Four quadcopter arms need clamping from above, and the electronics bay stands on the same part. Datum: craft centre, x left, y aft, mm.

The arm roots lie flat against the underside, out to about 47 from the centre along lines at 35.5° to x. M3 screws come up through them at (±15.25, ±15.25) and (±29.5, ±27) and must tighten here, since boards block access from above. The top face must stay flush.

Two 5 mm posts stand on top at (±17, 27.5), each held by an M3 screw from below. Boards on a 20 x 20 pattern use M3 screws that also stand up from below. No head may touch the arms.

Each side cover has a tenon, 6 long and 1.5 thick, centred at (±22.25, −24.5).

Each arm brings 16 N and 1.0 N m. Yearly need: 1,500.

Threads cut in thin laminate would strip, so the eight clamping points take bought steel press nuts. Their heads sit in 5.6 mm counterbores, 1.5 mm deep in the top face. The screws pull each nut down onto its seat, and the top stays flush.

That depth sets the plate at 3 mm, which leaves 1.5 mm under each nut. I rout it from phenolic laminate, about 77 x 73 mm, with lobes that follow the arms past their outer screws.

The posts and the 20 mm board pattern get 6.9 mm countersinks from below. They are 1.85 mm deep, so the heads lie just under the surface and the arms seat flat.

The tenon slots are 1.8 mm wide, for 0.15 mm of play a side. Their round ends lie beyond the tenon's corners, so the cutter's radius does no harm. An 11 mm square window and two 14 x 5 mm slots take out mass near the middle.

The part in CadQuery (millimetres):

```python
"""Middle plate."""

import math

import cadquery as cq

M3_CLEAR = 3.2
EDGE = 0.4  # chamfer on routed edges
MIDDLE_T = 3
CLAMP_SCREW = (29.5, 27)
STACK = 30.5  # flight stack pattern, 30.5 x 30.5
SMALL_STACK = 20  # 20 x 20 board pattern, for ISO 10642 M3 screws that stand up from the middle plate's underside
STACK_SCREW = (STACK / 2, STACK / 2)
MIDDLE_POST = (17, 27.5)
ROOT_BEND = (31, 17.3, 60)
LOBE = [(21.4, 1.5, 2), ROOT_BEND, (38.6, 25.4, 1.5), (32.7, 37, 2), (21, 33.3, 8)]
MIDDLE_END = [(9, 33.3, 3), (6, 30, 3)]
MIDDLE_WINDOW, MIDDLE_SLOT = 11, (14, 5, 21.5)
PLATE_WINDOW_R = 3
NUT_D = 5.5
NUT_H = 1.5
NUT_SHANK = 4.2
NUT_SEAT = NUT_D + 0.1
CSK_D = 6.9  # for ISO 10642 M3
PANEL_WALL = 1.5
BAY_W = 43  # clear width of the bay: it takes a four-in-one speed controller of 42 x 45
BAY_X = BAY_W / 2 + PANEL_WALL
TENON = (-27.5, -21.5)  # from, to
TENON_PLAY = 0.3


def outline(corners):
    """A closed wire through corners (u, v, radius)."""
    points = [cq.Vector(u, v) for u, v, _ in corners]
    path = cq.Workplane("XY")
    for i, (_, _, r) in enumerate(corners):
        corner = points[i]
        back = (points[i - 1] - corner).normalized()
        ahead = (points[(i + 1) % len(points)] - corner).normalized()
        half = back.getAngle(ahead) / 2
        start = corner + back * (r / math.tan(half))
        middle = corner + (back + ahead).normalized() * (r / math.sin(half) - r)
        end = corner + ahead * (r / math.tan(half))
        path = path.lineTo(start.x, start.y) if i else path.moveTo(start.x, start.y)
        path = path.threePointArc((middle.x, middle.y), (end.x, end.y))
    return path.close()


def flipped(corners):
    return [(-c[0], *c[1:]) for c in reversed(corners)]


def fore(corners):
    return [(c[0], -c[1], *c[2:]) for c in reversed(corners)]


def whole(half):
    return [*half, *flipped(half)]


def pair(place):
    return [place, (-place[0], *place[1:])]


def four(place):
    return [(sx * place[0], sy * place[1]) for sy in (-1, 1) for sx in (1, -1)]


SMALL_STACK_HOLES = four((SMALL_STACK / 2, SMALL_STACK / 2))
SUNK_HOLES = [*pair(MIDDLE_POST), *SMALL_STACK_HOLES]  # countersunk under the middle plate; a key reaches each through the bottom plate and the arm
MIDDLE_OUTLINE = whole([*fore([*LOBE, *MIDDLE_END]), *LOBE, *MIDDLE_END])
ARM_SCREWS = [*four(CLAMP_SCREW), *four(STACK_SCREW)]


def middle_windows():
    length, width, y = MIDDLE_SLOT
    return (
        cq.Workplane("XY")
        .rect(MIDDLE_WINDOW, MIDDLE_WINDOW)
        .extrude(MIDDLE_T)
        .edges("|Z")
        .fillet(PLATE_WINDOW_R)
        .copyWorkplane(cq.Workplane("XY"))
        .pushPoints([(0, y), (0, -y)])
        .slot2D(length, width)
        .extrude(MIDDLE_T)
    )


def tenon_slots():
    x = BAY_X - PANEL_WALL / 2
    width = PANEL_WALL + TENON_PLAY
    return (
        cq.Workplane("XY")
        .pushPoints(pair((x, (TENON[0] + TENON[1]) / 2)))
        .slot2D(TENON[1] - TENON[0] + width, width, 90)
        .extrude(MIDDLE_T)
    )


UNDERSIDE = cq.Plane(origin=(0, 0, 0), xDir=(-1, 0, 0), normal=(0, 0, -1))

result = (
    outline(MIDDLE_OUTLINE)
    .extrude(MIDDLE_T)
    .faces("|Z")
    .edges()
    .chamfer(EDGE)
    .cut(middle_windows())
    .cut(tenon_slots())
    .copyWorkplane(cq.Workplane("XY", origin=(0, 0, MIDDLE_T)))
    .pushPoints(ARM_SCREWS)
    .cboreHole(NUT_SHANK, NUT_SEAT, NUT_H)
    .copyWorkplane(cq.Workplane(UNDERSIDE))
    .pushPoints(SUNK_HOLES)
    .cskHole(M3_CLEAR, CSK_D, 90)
)
```
